The piston links a ball nut to an actuator's hollow rod and slides in an 80 mm honed barrel. Zero is the front face of the nut's flange; sizes in mm.

Nut: body 40 across, reaching 73 forward; flange 62 across and 12 thick, with six M6 on a 51 circle, two level with the axis and the others 45 degrees above and below them, heads to -18. A grease nipple stands in the flange's top flat at -6, reached by a 6 mm nozzle from above. Rod: 50 across, with an M48 x 1.5 end thread 15 long; its end face, 42 inside and 45.8 outside, seats at 65, and a recess in it, 41 across and 10 deep, clears the end of the nut.

A steel rail, 12 wide, runs along one side, its inner face 32.2 from the axis. A bronze shoe, 46 x 20 x 10 with two M4 screws 26 apart, rides on it and stops rotation: 24 N m. Also carry guide tape 9.7 x 2.5 and a magnet strip 6 x 3.

Thrust 13.6 kN either way; 500 N sideways. The barrel leaves 122 for the piston and its overtravel. 300 a year.

Nut and rod must share an axis, so the nut's 40 mm seat, the rod's thread and a 50 mm pilot bore are turned in one chucking. The pilot centres the rod and the thread only holds it. In 6061, the 12 mm of M48 thread in engagement sees about 15 MPa of shear when pulling. When pushing, the rod's end face bears with some 52 MPa.

The body is 79 mm across and 112 mm long, which leaves 5 mm of overtravel at each end. Two tape grooves, 78 mm apart, lift it 0.5 mm off the barrel and take the side load. The magnet has its own groove between them.

Behind, a 19 mm skirt surrounds the nut's flange and keeps the screw heads 1 mm inside, so the skirt meets any end stop first. An 8 mm hole through it lies over the grease nipple.

A slot 14 mm wide lets the rail pass along the whole length. A deeper pocket with rounded corners holds the shoe, so its walls take the torque and not the two M4 screws.

The part in build123d (millimetres):

```python
"""Piston. Its z runs toward the rod from the rear end of the skirt, so the brief's zero is z = 19 here; y is up, and the rail lies toward -x."""

import math
from build123d import *

EDGE = 0.5  # chamfer of edges, and lead-in
PITCH = {3: 0.5, 4: 0.7, 5: 0.8, 6: 1, 8: 1.25, 10: 1.5}
CORE = {4: 3.3, 5: 4.2, 6: 5, 8: 6.8, 10: 8.5}
RELIEF = 3
BORE = 80
NUT_D = 40
NUT_FLANGE_T = 12
NUT_PCD = 51
NUT_HOLES = [(NUT_PCD / 2 * math.cos(math.radians(a)), NUT_PCD / 2 * math.sin(math.radians(a))) for a in (0, 45, 135, 180, 225, 315)]
NUT_TAP = 15
PISTON_D, PISTON_L, SKIRT_D, SKIRT_L = 79, 112, 64, 19
ROD_THREAD_D, ROD_SEAT_Z, ROD_PILOT_Z = 48, 84, 101  # M48 x 1.5; beyond it a bore of the rod's own size centres the rod
BAND_GROOVE_D = 74.9
BAND_GROOVE_W = 10
BAND_Z = (20, 98)
MAGNET_GROOVE_D = 72
MAGNET_W = 6
MAGNET_Z = 32
KEYWAY_W, KEYWAY_FLOOR = 14, 31  # passes the rail
SHOE_W = 20
SHOE_L = 46
SHOE_R = 6
SHOE_SEAT = 28
SHOE_Z = 63
SHOE_HOLES = 26
SHOE_POCKET = (SHOE_L + 0.2, SHOE_W, SHOE_R)
GREASE_D, GREASE_Z = 8, SKIRT_L - NUT_FLANGE_T / 2  # the nozzle passes through the skirt to the nipple in the nut
ROD_D = 50
DOWN = (Align.CENTER, Align.CENTER, Align.MAX)
FLIP = Rot(180, 0, 0)
TOP = Rot(-90, 0, 0)
MOTOR_SIDE = Rot(0, -90, 0)


def on_face(points, z, turn=Rot(0, 0, 0)):
    return [Pos(x, y, z) * turn for x, y in points]


def half_section(points):
    """The sketch of a turned piece, from (diameter, z) corners."""
    with BuildSketch(Plane.XZ) as sketch:
        Polygon(*[(d / 2, z) for d, z in points], align=None)
    return sketch.sketch


def ring_section(bore, outside, z0, z1):
    return half_section([(bore, z0), (outside, z0), (outside, z1), (bore, z1)])


def drilled(d, depth):
    Cylinder(d / 2, depth, align=DOWN, mode=Mode.SUBTRACT)


def tapped(d, depth):
    drilled(d, depth)
    drilled(CORE[d], depth + 3 * PITCH[d])


outside = [(PISTON_D - 2 * EDGE, 0), (PISTON_D, EDGE), (PISTON_D, PISTON_L - EDGE), (PISTON_D - 2 * EDGE, PISTON_L)]
inside = [(ROD_D + 2 * EDGE, PISTON_L), (ROD_D, PISTON_L - EDGE), (ROD_D, ROD_PILOT_Z), (ROD_THREAD_D, ROD_PILOT_Z), (ROD_THREAD_D, ROD_SEAT_Z + RELIEF),
          (ROD_THREAD_D + 0.4, ROD_SEAT_Z + RELIEF), (ROD_THREAD_D + 0.4, ROD_SEAT_Z), (NUT_D, ROD_SEAT_Z), (NUT_D, SKIRT_L + EDGE), (NUT_D + 2 * EDGE, SKIRT_L),
          (SKIRT_D, SKIRT_L), (SKIRT_D, EDGE), (SKIRT_D + 2 * EDGE, 0)]
with BuildPart() as piston:
    revolve(half_section(outside + inside), Axis.Z)
    for z in BAND_Z:
        revolve(ring_section(BAND_GROOVE_D, BORE, z, z + BAND_GROOVE_W), Axis.Z, mode=Mode.SUBTRACT)
    revolve(ring_section(MAGNET_GROOVE_D, BORE, MAGNET_Z, MAGNET_Z + MAGNET_W), Axis.Z, mode=Mode.SUBTRACT)
    with Locations(*on_face(NUT_HOLES, SKIRT_L, FLIP)):
        tapped(6, NUT_TAP)
    with BuildSketch(Plane(Pos(-KEYWAY_FLOOR, 0, SHOE_Z) * MOTOR_SIDE)):
        Rectangle(2 * PISTON_L, KEYWAY_W)
    extrude(amount=BORE / 2, mode=Mode.SUBTRACT)
    with BuildSketch(Plane(Pos(-SHOE_SEAT, 0, SHOE_Z) * MOTOR_SIDE)):
        RectangleRounded(*SHOE_POCKET)
    extrude(amount=BORE / 2, mode=Mode.SUBTRACT)
    with Locations(*[Pos(-SHOE_SEAT, 0, SHOE_Z + side * SHOE_HOLES / 2) * MOTOR_SIDE for side in (-1, 1)]):
        drilled(4, SHOE_SEAT)
    with Locations(Pos(0, PISTON_D / 2, GREASE_Z) * TOP):
        drilled(GREASE_D, PISTON_D / 2)

result = piston.part
```
